A flat cable leaves a small plastic case through its end wall. Your part seals that exit against splashes and grit, and keeps tugs on the cable off the solder joints.

Datum: the wall's outer face, at the middle of the opening. The wall is 1 mm thick. The opening is a round-ended slot of 5.4 x 3 mm, split along its long axis between two case halves that screws pull together. The cable has three round cores of 1.2 mm, side by side at 1.2 mm pitch, joined by webs 0.6 mm thick.

Inside the wall, two screw columns leave 7 mm across the slot's length. Outside, a neighbouring part leaves 6.9 x 4.7 mm at the wall, narrowing to 5.1 x 2.7 mm at 1.8 mm out.

The cable is threaded through before its ends are soldered. Allow for 100,000 pieces a year.

The case halves close on the part, so they can do the sealing. The neck is 5.8 x 3.4 mm, 0.4 mm larger than the slot each way. Its 1.1 mm of rubber round the cable is squeezed by 0.2 mm, or 18%, onto both cable and case. Silicone stays elastic under that squeeze and is soft enough to follow the cores. It is moulded round a blade with the cable's own section, so the grooves between the cores are filled too.

A flange of 6.6 x 4.4 mm and 0.8 mm thick lies inside the wall. It is wider than the slot and stops the part from being pulled out, yet fits between the screw columns.

Outside, the body tapers from 6.6 x 4.4 to 4.8 x 2.4 mm over 1.8 mm. This supports the cable where it bends and stays 0.15 mm inside the space allowed all round.

CAD program (CadQuery, mm):

```python
"""Grommet. Z runs outward along the lead, from the outside of the case."""

import cadquery as cq

WALL = 1
WIRE_D = 1.2
GROMMET_NOTCH, GROMMET_FLANGE, GROMMET_TIP = (5.4, 3), (6.6, 4.4), (4.8, 2.4)
GROMMET_IN, GROMMET_OUT, GROMMET_SQUEEZE = 0.8, 1.8, 0.2  # the seam squeezes the neck's wall by 18% onto the lead


def level(z):
    return cq.Workplane("XY", origin=(0, 0, z))


def lead_plan():
    """The three cores of the lead, joined by their webs."""
    return (
        cq.Sketch()
        .rect(2 * WIRE_D, WIRE_D / 2)
        .push([(-WIRE_D, 0), (0, 0), (WIRE_D, 0)])
        .circle(WIRE_D / 2)
        .reset()
        .clean()
    )


outside = (
    level(0)
    .slot2D(*GROMMET_FLANGE)
    .workplane(offset=GROMMET_OUT)
    .slot2D(*GROMMET_TIP)
    .loft()
)
neck = level(0).slot2D(*(side + 2 * GROMMET_SQUEEZE for side in GROMMET_NOTCH)).extrude(-WALL)
inside = level(-WALL).slot2D(*GROMMET_FLANGE).extrude(-GROMMET_IN)
lead = level(0).placeSketch(lead_plan()).extrude(GROMMET_OUT + WALL, both=True)

result = outside.union(neck).union(inside).cut(lead)
```
